The main cover of a bench microtome. x is right of the specimen axis, y back from the front of the cover's upper part, z up from the bench.

- Fixing: M4 screws into the frame's top, z 254, at x ±32, y 48 and 76; M4 from below through the deck, z 24, at (-130, -15) and (98, -15).
- Inside: machinery to x -166 and 116. Left of x -77, before y 155, it ends at z 54.
- Front: a 38 mm cylinder at x 0 moves from z 127 to 191. A ribbon 62 mm wide, at y 11, moves with it and closes its slot from behind, against felt glued inside the cover. A plate 150 mm wide, top at z 62, comes out below; the cover must lift off over an 8 mm guide on it.
- Right wall: 144 mm wheel at y 84, z 152; 7 mm stem, y 186 to 192, z 152; 16 mm stop button, y 82, z 36.
- Front right: push-in cap for a 10 mm hole, x 99, z 78.
- Left: cable grommet for a 9 x 22 slot, x -159, z 194, facing forwards.
- Back: open at y 203 for another cover.
- Mains inside. 600 a year, eight years.

With 4,800 covers to come, a mould pays, and it forms the sloped front, bosses and openings in one shot. Flame-retardant ABS suits a case with mains inside; it is painted.

Walls are 4 mm and lean by 0.6°. Inner corners are rounded, so that they don't crack. With 2 mm inside and 2 mm outside, a square corner is 4 x √2 = 5.7 mm thick and can sink a little; an even wall would take 6 mm outside. Slides form the open back, the wheel's opening, the cable port and the head's slot.

The slot is 41 x 105 mm: the cylinder plus 1.5 mm a side, over 64 mm of travel. The wheel's opening is 146.5 mm, which leaves 1.25 mm all round. Both widen outwards, so the slides come free.

Over the low machinery at the left the cover drops to 64 mm. Below, two legs stand beside the plate, with a doorway between them; lifted a little, the cover passes the guide. Four bosses reach down to the frame's top, and the legs take threaded inserts.

The round holes for button, stem and a cap at the front right are drilled later. The stem's is 16 mm, as it sweeps 13.

The part in build123d (millimetres):

```python
"""Housing."""

import functools
import math
from build123d import *

X, Y, Z = Vector(1, 0, 0), Vector(0, 1, 0), Vector(0, 0, 1)
ADD, CUT, KEEP = Mode.ADD, Mode.SUBTRACT, Mode.INTERSECT
LOW = (Align.CENTER, Align.CENTER, Align.MIN)


def sin(degrees):
    return math.sin(math.radians(degrees))


def cos(degrees):
    return math.cos(math.radians(degrees))


def tan(degrees):
    return math.tan(math.radians(degrees))


def seat(point, axis, x=None):
    """The place whose origin is point and whose z is axis."""
    return Plane(Vector(point), x_dir=x, z_dir=Vector(axis)).location


SHAFT_Y, SHAFT_Z = 84, 152
CRANK_R = 32
SLOT_DROP = 7                                     # middle of the cylinder's travel above the wheel's axis
WALL, DRAFT, EDGE_R, BEND_R = 4, 0.6, 2, 4
CORNER_R = WALL / 2
SKIRT_Z, ROOF_Z, SEAM_Y = 5, 268, 203
LEFT_X, RIGHT_X, NOSE_X = -177, 123, 77           # at the skirt
NOSE_TOP, NOSE_BROW, NOSE_BEVEL_Y = 266.5, 245, 25
SHOULDER_Y, SHOULDER_Z, SHOULDER_TOP_Y = 3, 190, 95
KNEE_Z, LEG_SLOPE, TOE_Y = 62, 42, -60
DOCK_Z, DOCK_RAMP_Y, DOCK_BACK_Y, DOCK_BROW = 64, 60, 158, 231
DOCK_RIM, DOCK_SINK = 11, 2
SLOT_W, SLOT_Z = 41, SHAFT_Z + SLOT_DROP
WHEEL_HOLE_D = 146.5
PORT_X, PORT_Z, PORT_W, PORT_H = -159, 194, 9, 22
ROOF_SCREWS = [(x, y) for y in (48, 76) for x in (-32, 32)]
ROOF_BOSS_D = 16
CAP_HOLE_D = 10
FRONT_CAP_X, FRONT_CAP_Z = 99, 78
STOP_Y, STOP_Z, STOP_HOLE_D = 82, 36, 16
LEG_SCREWS = [(-130, -15), (98, -15)]
INSERT_D = 5
DECK_Z = 24
TONGUE_Z = 57
FRAME_TOP = 254
LATCH_TRAVEL = 6
LATCH_KNOB_AT = 108
LATCH_HOLE_D = 16
PLATE_X = 75
PLATE_T = 5
PLATE_Z = TONGUE_Z + PLATE_T


def outline(points, plane=Plane.XY):
    """A sketch through (u, v) points; a third number rounds that corner."""
    with BuildSketch(plane) as sketch:
        Polygon(*[p[:2] for p in points], align=None)
        for u, v, radius in (p for p in points if len(p) == 3):
            fillet(sketch.vertices().sort_by_distance((u, v, 0))[0], radius)
    return sketch.sketch


def prism(points, plane, length, mode=ADD):
    extrude(outline(points, plane), length, dir=plane.z_dir, mode=mode)


def rods(points, way, d, length, mode=ADD):
    with Locations(*[seat(p, way) for p in points]):
        Cylinder(d / 2, length, align=LOW, mode=mode)


def holes(points, way, d, depth):
    rods(points, way, d, depth, CUT)


def cones(points, way, d, d_end, length, mode=ADD):
    with Locations(*[seat(p, way) for p in points]):
        Cone(d / 2, d_end / 2, length, align=LOW, mode=mode)


def at_z(points, z):
    return [(x, y, z) for x, y in points]


def shifted(line, distance):
    """The polyline that lies distance to the left of line."""
    normals = [Vector(a[1] - b[1], b[0] - a[0]).normalized() for a, b in zip(line, line[1:])]
    mitres = [(a + b) / (1 + a.dot(b)) for a, b in zip(normals[:1] + normals, normals + normals[-1:])]
    return [(p[0] + m.X * distance, p[1] + m.Y * distance) for p, m in zip(line, mitres)]


def lean(z):
    """How far the housing's walls have leant in at height z."""
    return (z - SKIRT_Z) * tan(DRAFT)


def leg_z(y):
    return KNEE_Z + y * tan(LEG_SLOPE)


def housing_bay(profile, x0, x1, wall):
    """One bay of the housing: its side profile between two leaning walls, less wall."""
    over = 10 if wall else 0
    line = shifted([(profile[0][0], SKIRT_Z - over), *profile, (SEAM_Y + over, profile[-1][1])], -wall)
    line[0] = (line[0][0] - (line[1][1] - line[0][1]) * tan(DRAFT), line[0][1])
    if wall == WALL:        # the hollow side of each bend and corner is rounded
        line[1:-1] = [(*b, BEND_R) if (b[0] - a[0]) * (c[1] - b[1]) < (b[1] - a[1]) * (c[0] - b[0]) else b for a, b, c in zip(line, line[1:], line[2:])]
    with BuildPart() as bay:
        prism([*line, (SEAM_Y + over, SKIRT_Z - over)], Plane.YZ.offset(x0 - 5), x1 - x0 + 10)
        prism([(x0 + wall + lean(-10), -10), (x1 - wall - lean(-10), -10), (x1 - wall - lean(280), 280), (x0 + wall + lean(280), 280)],
              Plane.XZ.offset(-250), 350, KEEP)
        if wall == WALL:
            fillet([e for e in bay.edges() if e.bounding_box().size.X < 10 and e.center().Z > 0 and e.center().Y < SEAM_Y + 5], CORNER_R)
    return bay.part


def doorway(top, wall=0):
    """The gap between the legs, through which the 150 mm plate and its support come out."""
    return [(s * (PLATE_X + 0.6 + (wall + lean(z) if wall else lean(KNEE_Z) - lean(z))), z) for s, z in ((-1, -10), (1, -10), (1, top), (-1, top))]


RAMP_TOP, RAMP_SINK = DOCK_Z + DOCK_BACK_Y - DOCK_RAMP_Y, DOCK_SINK / sin(45)
RAMP = [(DOCK_RAMP_Y + RAMP_SINK, DOCK_Z), (DOCK_BACK_Y, RAMP_TOP - RAMP_SINK), (DOCK_BACK_Y + 1, DOCK_BROW)]      # its foot, its head, and the top of the wall behind it


@functools.cache
def housing_body(wall=0):
    """The housing's outer body, or with wall the room inside it."""
    toe = (TOE_Y, leg_z(TOE_Y))
    dock = [toe, ((DOCK_Z - KNEE_Z) / tan(LEG_SLOPE), DOCK_Z), *RAMP, (SEAM_Y - 4, ROOF_Z - 1)]
    shoulder = [toe, (SHOULDER_Y, leg_z(SHOULDER_Y)), (SHOULDER_Y + lean(SHOULDER_Z - KNEE_Z), SHOULDER_Z), (SHOULDER_TOP_Y, ROOF_Z)]
    nose = [(lean(NOSE_BROW) - lean(KNEE_Z), NOSE_BROW), (NOSE_BEVEL_Y, NOSE_TOP)]
    with BuildPart() as body:
        add(housing_bay(dock, LEFT_X, 0, wall))
        add(housing_bay(shoulder, -NOSE_X, RIGHT_X, wall))
        prism(doorway(KNEE_Z + 10, wall), Plane.XZ.offset(-1 - wall), 80, CUT)
        add(housing_bay(nose, -NOSE_X, NOSE_X, wall))
        if not wall:
            with BuildPart(mode=ADD):
                prism([(DOCK_RAMP_Y - 1, DOCK_Z - 1), (DOCK_BACK_Y + 2, RAMP_TOP + 2), (DOCK_BACK_Y + 2, DOCK_Z - 1)], Plane.YZ.offset(LEFT_X), DOCK_RIM + 3)
                prism([(LEFT_X + lean(50), 50), (LEFT_X + DOCK_RIM + 2, 50), (LEFT_X + DOCK_RIM, 170), (LEFT_X + lean(170), 170)], Plane.XZ.offset(-200), 200, KEEP)
    return body.part


def creases(part, hollow=False, least=0):
    """The edges of part that stand out (or are hollow), and whose faces turn by more than least."""
    found, faces = [], [(face, face.edges()) for face in part.faces()]
    for edge in part.edges().filter_by(lambda e: e.length > 2):
        middle = edge.position_at(0.5)
        normals = [face.normal_at(middle) for face, edges in faces if any(edge.is_same(e) for e in edges)]
        if normals[0].get_angle(normals[-1]) > least and part.is_inside(middle + (normals[0] - normals[-1]).normalized() * 0.2) == hollow:
            found.append(edge)
    return ShapeList(found)


def outer_edges(part):
    """The housing's long convex edges; the knee, the edges beside the 150 mm plate and the one over the dock stay crisp."""
    def crisp(x, y, z):
        return z < SKIRT_Z + 4 or y > SEAM_Y - 5 or (z <= DOCK_Z and -160 < x < NOSE_X) or (-NOSE_X < x < -NOSE_X / 2 and y > SHOULDER_TOP_Y)
    return [edge for edge in creases(part) if edge.length > 12 and not crisp(*edge.center())]


@functools.cache
def housing_room():
    """The room in the housing, rounded along the legs' inner sides too."""
    with BuildPart() as room:
        add(housing_body(WALL))
        for x in (-PLATE_X - WALL, PLATE_X + WALL):
            fillet([e for e in creases(room.part, least=60) if all(abs(v.X - x) < 3 for v in e.vertices()) and e.center().Z > 0 and e.center().Y < SEAM_Y + 5], CORNER_R)
    return room.part


def slot_tool(w, h, plane, length):
    """An upright slot that widens outward from plane, as its slide forms it."""
    grow = 2 * length * tan(1)
    with BuildPart() as tool:
        for k in (0, 1):
            with BuildSketch(plane.offset(k * length)):
                SlotOverall(h + k * grow, w + k * grow, rotation=90)
        loft(ruled=True)
    return tool.part


def housing_openings(reach):
    """Specimen slot, keypad cable port and handwheel opening."""
    with BuildPart() as wheel:
        cones([(RIGHT_X - 2 * WALL, SHAFT_Y, SHAFT_Z)], X, WHEEL_HOLE_D, WHEEL_HOLE_D + 2 * reach * tan(1), reach)
    return [slot_tool(SLOT_W, SLOT_W + 2 * CRANK_R, Plane.XZ.shift_origin((0, 0, SLOT_Z)).offset(-2 * WALL), reach + 70),
            slot_tool(PORT_W, PORT_H, Plane.XZ.shift_origin((PORT_X, 0, PORT_Z)).offset(-DOCK_BACK_Y - 2 * WALL), reach + 228), wheel.part]


STOP = seat((RIGHT_X - lean(STOP_Z), STOP_Y, STOP_Z), (cos(DRAFT), 0, sin(DRAFT)), Y)
FRONT_CAP = seat((FRONT_CAP_X, SHOULDER_Y + lean(FRONT_CAP_Z - KNEE_Z + SKIRT_Z), FRONT_CAP_Z), (0, -cos(DRAFT), sin(DRAFT)))
LATCH_HOLE = seat((RIGHT_X - lean(SHAFT_Z), SHAFT_Y + LATCH_KNOB_AT - LATCH_TRAVEL / 2, SHAFT_Z), (cos(DRAFT), 0, sin(DRAFT)), Y)
HOUSING_HOLES = [(STOP, STOP_HOLE_D), (LATCH_HOLE, LATCH_HOLE_D), (FRONT_CAP, CAP_HOLE_D)]


@functools.cache
def housing_moulding():
    foot, head, brow = RAMP
    back = [(a + b) / 2 for a, b in zip(head, brow)]
    with BuildPart() as housing:
        add(housing_body())
        fillet(outer_edges(housing.part), EDGE_R)
        fillet([e for e in creases(housing.part, True, 60) if e.center().Z > KNEE_Z and e.length > 12], CORNER_R)
        prism([(foot[0] - 10, DOCK_Z), (*foot, BEND_R), (*head, BEND_R), tuple(back), (back[0] + 2, DOCK_Z - 2)],       # the blends at both ends of the dock's ramp
              Plane.YZ.offset(LEFT_X + DOCK_RIM - 2), -NOSE_X - LEFT_X - DOCK_RIM + 6)
        add(housing_room(), mode=CUT)
        prism(doorway(PLATE_Z + 0.5), Plane.XZ.offset(-8), 10, CUT)
        for opening in housing_openings(20):
            add(opening, mode=CUT)
        cones(at_z(ROOF_SCREWS, FRAME_TOP), Z, ROOF_BOSS_D - 0.6, ROOF_BOSS_D, NOSE_TOP - FRAME_TOP - 2)
        cones(at_z(ROOF_SCREWS, NOSE_TOP), -Z, CAP_HOLE_D, CAP_HOLE_D - 0.2, NOSE_TOP - FRAME_TOP - 3, CUT)
        holes(at_z(ROOF_SCREWS, FRAME_TOP), Z, 4.5, 4)
        with BuildPart():
            cones(at_z(LEG_SCREWS, DECK_Z), Z, 10, 11, 28)
            add(housing_body(WALL / 2), mode=KEEP)
        holes(at_z(LEG_SCREWS, DECK_Z), Z, INSERT_D, 18)
    return housing.part


with BuildPart() as housing:
    add(housing_moulding())
    for place, d in HOUSING_HOLES:
        with Locations(place):
            Cylinder(d / 2, 2 * WALL + 2, mode=CUT)

result = housing.part
```
